- Carrying handle of a 440 g robot, and the toothed comb on its lizard's back.
- Datum: hinge axis at mid-width; x forward, z square to the deck.
- Front: turns on an M3 screw between lugs 9.9 mm apart, with an O-ring of 6.5 mm outside diameter pressing on each side. Opens 100°, against a web on the deck whose face lies at 150° from forward, from 5 mm radius outward.
- Rear: stands on the deck at z 11, with a mortise at x -100, 3.2 long and 9.7 wide. A catch's bar holds it down at z 25.3, x -105.7 to -95.2, with guides 9.7 apart.
- Between them: a controller with pins up to z 23, and room for fingers.
- On its back near x -79: a lamp bracket on one M3 cross screw.
- Load: 13.5 N upward, anywhere from 20 to 90 mm behind the hinge; also side knocks.
- 100 a year.

The crest is a beam held at both ends and pulled up by fingers. One width, 9.4 mm, runs from end to end, so it lies flat on its side for filament printing in PLA. The beads then follow the arch instead of crossing it.

The arch's underside reaches z 41, which leaves room for fingers over the controller. The teeth set the strength: the most stressed neck, below the second gullet from the front, is 3.5 mm deep. A pull right there gives 10.9 N x 19.5 mm = 213 N·mm, or 11 MPa, against about 50 for PLA along its beads.

The rear foot has a notch for the catch's bar and a tenon 3 mm deep below, which takes side knocks. The tenon has 0.4 mm of play fore and aft, because it swings in on an arc that shifts it by about 0.3 mm.

A heel beside the hinge hole meets the deck's web at 100°. Tooth tips are rounded to 0.4 mm.

CAD program (FreeCAD, mm):

```python
"""Crest."""

import math
import FreeCAD as App
import Part
from FreeCAD import Vector

TIP_R = 0.4  # the sharpest corner that the nozzle draws
M3_CLEAR, LEAD_IN = 3.4, 0.4
DECK_TOP = 11
CREST_OPEN = 100
CREST_W = 9.4
STOP_ANGLE, STOP_R = 150, (5, 6.5)  # where the crest's heel meets the deck
CREST_HUB_R = 4.2
CREST_BACK = [(4.4, 3.8), (-2.6, 25), (-4, 27.6), (-4.5, 23.4), (-19, 42.8), (-19.5, 36), (-38.2, 51.2), (-38.4, 45.5), (-59.5, 52.2),
              (-59.6, 46), (-83.5, 47.7), (-82.7, 38.6), (-93.8, 35.4)]
CREST_ARCH = [(-98.5, DECK_TOP), (-91, 25.8), (-76.8, 35.6), (-59.5, 41), (-40, 40), (-22.2, 33.7), (-10.8, 22.6), (-6.9, 10.8), (-3.8, 3)]
CREST_HOLE = (-78.7, 44.2)
TENON_X = -100
TENON_L = 2.4
TENON_H = 3
CATCH_X = -105.7
CATCH_SEAT = 25.2
CATCH_BAR = (10.5, 4.5)


def polar(radius, angle):
    return radius * math.cos(math.radians(angle)), radius * math.sin(math.radians(angle))


def on_side(point):
    return Vector(point[0], -CREST_W / 2, point[1])


def edges_across(shape, points):
    return [e for e in shape.Edges if any(math.dist((e.CenterOfMass.x, e.CenterOfMass.z), p) < 0.01 for p in points)]


notch = CATCH_X - 0.3
rear_foot = [(CATCH_X + CATCH_BAR[0] + 0.4, CATCH_SEAT), (notch, CATCH_SEAT), (notch, 32), (notch - 2, 30.5), (notch - 2, 21.5), (notch - 4.5, DECK_TOP)]
heel = STOP_ANGLE + CREST_OPEN

hub_start, hub_mid, hub_end = [on_side(polar(CREST_HUB_R, a)) for a in (180, (180 + heel) / 2, heel)]
heel_tip = on_side(polar(STOP_R[1], heel))
toe_end = on_side((CREST_BACK[0][0], -1))
outline = Part.makePolygon([on_side(p) for p in CREST_BACK + rear_foot + CREST_ARCH] + [hub_start]).Edges
outline += [
    Part.Arc(hub_start, hub_mid, hub_end).toShape(),
    Part.LineSegment(hub_end, heel_tip).toShape(),
    Part.Arc(heel_tip, on_side((2.8, -4.4)), toe_end).toShape(),
    Part.LineSegment(toe_end, on_side(CREST_BACK[0])).toShape(),
]
crest = Part.Face(Part.Wire(outline)).extrude(Vector(0, CREST_W, 0))

tips = CREST_BACK[2::2] + rear_foot[2::3] + [polar(STOP_R[1], heel)]
crest = crest.makeFillet(TIP_R, edges_across(crest, tips))
crest = crest.makeFillet(TIP_R * 0.75, edges_across(crest, CREST_BACK[3::2]))

for x, z in ((0, 0), CREST_HOLE):
    crest = crest.cut(Part.makeCylinder(M3_CLEAR / 2, CREST_W + 2, Vector(x, -CREST_W / 2 - 1, z), Vector(0, 1, 0)))

tenon = Part.makeBox(TENON_L, CREST_W, TENON_H, Vector(TENON_X - TENON_L / 2, -CREST_W / 2, DECK_TOP - TENON_H))
crest = crest.fuse(tenon).removeSplitter()
crest = crest.makeChamfer(2 * LEAD_IN, [e for e in crest.Edges if abs(e.CenterOfMass.z - DECK_TOP + TENON_H) < 0.01 and e.CenterOfMass.x < TENON_X + TENON_L])

result = crest
Part.show(result)
```
